- Drives 1.2 mm steel welding wire in a robot's feeder; two in each, so 3000 a year.
- Datum: the roll's axis and the front face of the gear that drives it.
- The gear's hub, 19.98 mm across, stands 13.8 mm out of that face. Three M3 threads lie round it on a 30 mm circle.
- In front of the hub are a bush flange 18 across and an axle head 16 across, which stay in place when the part is changed.
- The wire runs 8 mm in front of the gear face. Its guides have 2 mm bores, centred 20 mm from the axis.
- A plain pressure roll, 40 mm across and 9 wide, presses from the far side; its axis is 40 mm away.
- Up to 8 N m and 200 rpm, with abrasive dust.

Wire wears a groove quickly, so the roll is 16MnCr5, turned, case hardened and then ground in its bore to run true.

The outside is 40 mm, which meets the pressure roll at the wire line. A 60° vee, 1.5 mm deep, lies 8 mm from the back face. A 1.2 mm wire rests on both flanks and stands 0.3 mm proud, so the pressure roll presses the wire and not this roll. The wire's centre is then 19.7 mm from the axis, 0.3 off the guides' centre and within their 0.4 mm of play.

The 20.02 mm bore slides over the hub and past bush and axle head, so changing a roll means undoing three M3 screws. At 14 mm wide it stands 0.2 mm past the hub, and the screws clamp it firmly. With about 2 kN each, friction carries 6000 × 0.15 × 0.015 = 13.5 N m, more than the 8 asked.

The model, in CadQuery:

```python
"""Feed roll."""

import math
import cadquery as cq

LEAD_IN = 0.5
CLEAR = {3: 3.4, 4: 4.5, 5: 5.5, 6: 6.6, 8: 9, 10: 11, 12: 13}
FEEDER_FLOOR = 18
FEED_Z = 4
WIRE_Y = 0
WIRE_Z = 24
ROLL_GEAR = ([(54, 0), (54, 9), (19.98, 9), (19.98, 22.8)], [(12, 0), (12, 22.8)])
FEED_ROLL, FEED_ROLL_SCREWS = ([(40, 0), (40, 14)], [(20.02, 0), (20.02, 14)]), 30


def polar(radius, angle, centre=(0, 0)):
    return centre[0] + radius * math.cos(math.radians(angle)), centre[1] + radius * math.sin(math.radians(angle))


def face_width(profile):
    return profile[0][1][1]


ROLL_BACK = FEEDER_FLOOR - 1
WIRE_GROOVE = (ROLL_BACK - face_width(ROLL_GEAR) - WIRE_Y, 60, 1.5)  # z, angle, deep: wire of 1.2 lies on its flanks, 0.3 proud

z, angle, deep = WIRE_GROOVE
root = (WIRE_Z - FEED_Z - deep, z)
groove = (
    cq.Workplane("XZ")
    .polyline([root, polar(2 * deep, -angle / 2, root), polar(2 * deep, angle / 2, root)])
    .close()
    .revolve(360, (0, 0), (0, 1))
)

outside, bore = FEED_ROLL
roll = (
    cq.Workplane("XY")
    .circle(outside[0][0] / 2)
    .circle(bore[0][0] / 2)
    .extrude(face_width(FEED_ROLL))
    .faces("<Z or >Z")
    .edges()
    .chamfer(LEAD_IN)
    .faces(">Z")
    .workplane(origin=(0, 0, 0))
    .polarArray(FEED_ROLL_SCREWS / 2, 0, 360, 3)
    .hole(CLEAR[3])
    .cut(groove)
)

result = roll
```
